- Closes the rear of a robot's forearm and carries three motors side by side.
- Datum: centre of the forearm's rear face; seen from behind, x to the left and y down, mm.
- Forearm: face 220 × 104 with well-rounded ends. M5 threads at (±25, ±45) and (±66, ±42); 5 mm dowels at (45, 44) and (−45, −44), standing out 4.
- Side motors at x = 72 and −72.5: 62 square, 1.8 kg, 50 pilot 3 high, four 5.5 holes on a 70 circle at 45°. Each drives a belt inside the forearm, with up to 150 N of pull. It goes in with its pulley, 35 across, and must shift 0.6 each way along x to tension the belt.
- Middle motor at x = 0, on a spacer with the same pilot and holes. It mustn't shift.
- The shafts reach 30 from the flange, and the pulleys take 15.5 of that.
- 400 a year, painted robot, dusty shop.

The outline should run on from the forearm's rounded end. I cast it in A356 with a rounded edge and mill only the two faces, the holes and the notches for the screws' heads.

It is 12 mm thick. The shafts then still reach 18 mm inside, enough for the 15.5 mm pulleys.

The side motors sit in slots 50.1 mm wide that let the pilots slide 0.6 mm each way. Their threads are M4, one size under the motors' 5.5 mm holes, so the screws have the play to follow. The 35 mm pulleys pass through the same slots. The middle motor gets a plain 50 mm bore and M5 threads, which hold it in place. About 21 mm of metal stays between neighbouring openings.

One dowel has a round hole and sets the place. The other has a slot and only sets the angle, so small errors in their distance don't matter. The eight M5 heads are sunk 6 mm, in notches 10 mm wide that run out through the rounded edge. At the outer face, plain 10 mm counterbores would reach up to 1.5 mm past that edge and leave a thin, sharp lip beside each head. The notches take this metal away, and the edges that stay are nearly square.

The part in CadQuery (millimetres):

```python
"""Motor plate."""

import math
import cadquery as cq

STOCK = 3  # on cast faces that are machined
PLATE_HIGH, PLATE_WIDE, PLATE_POWER = 52, 110, 3.6
PLATE_SCREWS = [(a * y, b * z) for y, z in ((25, 45), (66, 42)) for a in (1, -1) for b in (1, -1)]
PLATE_PINS = [(45, 44), (-45, -44)]
A4_MOTOR_Y, A5_MOTOR_Y = 72, -72.5
PLATE_THICK = 12
PLATE_ROWS = [(-STOCK, -0.1), (2, 0.1), (6, 0.5), (9, 1.4), (12, 3.4), (14, 5.6)]  # the cast edge: height, and how far the outline is drawn in
MOTOR_PILOT, MOTOR_PCD = 50, 70
MOTOR_SHIFT = 0.6  # each way: the side motors slide in slots, on screws one size under their holes, to tension their belts


def section(z, inset):
    """The outline at height z: between an ellipse and a rectangle, drawn in by the inset."""
    half, power, edges = PLATE_HIGH - inset, 2 / PLATE_POWER, []
    for reach in (PLATE_WIDE - inset, inset - PLATE_WIDE):
        fine = [cq.Vector(0, half, z)]
        for k in range(1, 400):
            c, s = math.cos(k * math.pi / 400), math.sin(k * math.pi / 400)
            fine.append(cq.Vector(reach * s ** power, half * math.copysign(abs(c) ** power, c), z))
        fine.append(cq.Vector(0, -half, z))

        run = [0]
        for a, b in zip(fine, fine[1:]):
            run.append(run[-1] + (b - a).Length)
        step = run[-1] / 12

        points = [fine[0]]
        for k in range(1, 12):
            i = max(j for j, r in enumerate(run) if r <= k * step)
            points.append(fine[i] + (fine[i + 1] - fine[i]) * ((k * step - run[i]) / (run[i + 1] - run[i])))
        points.append(fine[-1])

        way = math.copysign(step, reach)
        edges.append(cq.Edge.makeSpline(
            points,
            tangents=[cq.Vector(way, 0, 0), cq.Vector(-way, 0, 0)],
            parameters=list(range(13)),
            scale=False,
        ))
    return cq.Wire.assembleEdges(edges)


# The casting, milled on both faces
casting = cq.Workplane(obj=cq.Solid.makeLoft([section(z, inset) for z, inset in PLATE_ROWS]))
plate = casting.intersect(
    cq.Workplane("XY").box(290, 170, PLATE_THICK, centered=(True, True, False)), clean=False
)

# The heads' notches are open to the outside, as counterbores would leave sharp lips in the rounded edge
notches = (
    cq.Workplane("XY", origin=(0, 0, 6))
    .pushPoints([(x, y + math.copysign(5, y)) for x, y in PLATE_SCREWS])
    .slot2D(20, 10, 90)
    .extrude(PLATE_THICK - 6)
)
screw_holes = cq.Workplane("XY").pushPoints(PLATE_SCREWS).circle(5.5 / 2).extrude(6)

# Reamed dowel hole, drilled deeper than it is finished
dowel_hole = (
    cq.Workplane("XZ", origin=(*PLATE_PINS[0], 0))
    .polyline([(0, 0), (2.8, 0), (2.5, 0.3), (2.5, 5), (2.4, 5), (2.4, 6), (0, 6)])
    .close()
    .revolve(360, (0, 0, 0), (0, 1, 0))
)
# the second dowel only clocks the plate
dowel_slot = (
    cq.Workplane("XY")
    .pushPoints([PLATE_PINS[1]])
    .slot2D(6.5, 5.02, math.degrees(math.atan2(44, 45)))
    .extrude(5)
)

# Middle motor's pilot bore, with a lead-in chamfer
r = MOTOR_PILOT / 2
pilot_bore = (
    cq.Workplane("XZ")
    .polyline([(0, 0), (r, 0), (r, PLATE_THICK - 0.5), (r + 0.5, PLATE_THICK), (0, PLATE_THICK)])
    .close()
    .revolve(360, (0, 0, 0), (0, 1, 0))
)
side_motors = [(A4_MOTOR_Y, 0), (A5_MOTOR_Y, 0)]
pilot_slots = (
    cq.Workplane("XY")
    .pushPoints(side_motors)
    .slot2D(2 * MOTOR_SHIFT + MOTOR_PILOT + 0.1, MOTOR_PILOT + 0.1)
    .extrude(PLATE_THICK)
)

# Motor screws, tapped through
pitch = MOTOR_PCD / math.sqrt(2)
side_taps = (
    cq.Workplane("XY")
    .pushPoints([(x + a * pitch / 2, b * pitch / 2) for x, _ in side_motors for a in (1, -1) for b in (1, -1)])
    .circle(4 / 2)
    .extrude(PLATE_THICK)
)
middle_taps = cq.Workplane("XY").rarray(pitch, pitch, 2, 2).circle(5 / 2).extrude(PLATE_THICK)

for tool in (notches, screw_holes, dowel_hole, dowel_slot, pilot_bore, side_taps, middle_taps, pilot_slots):
    plate = plate.cut(tool, clean=False)

result = plate
```
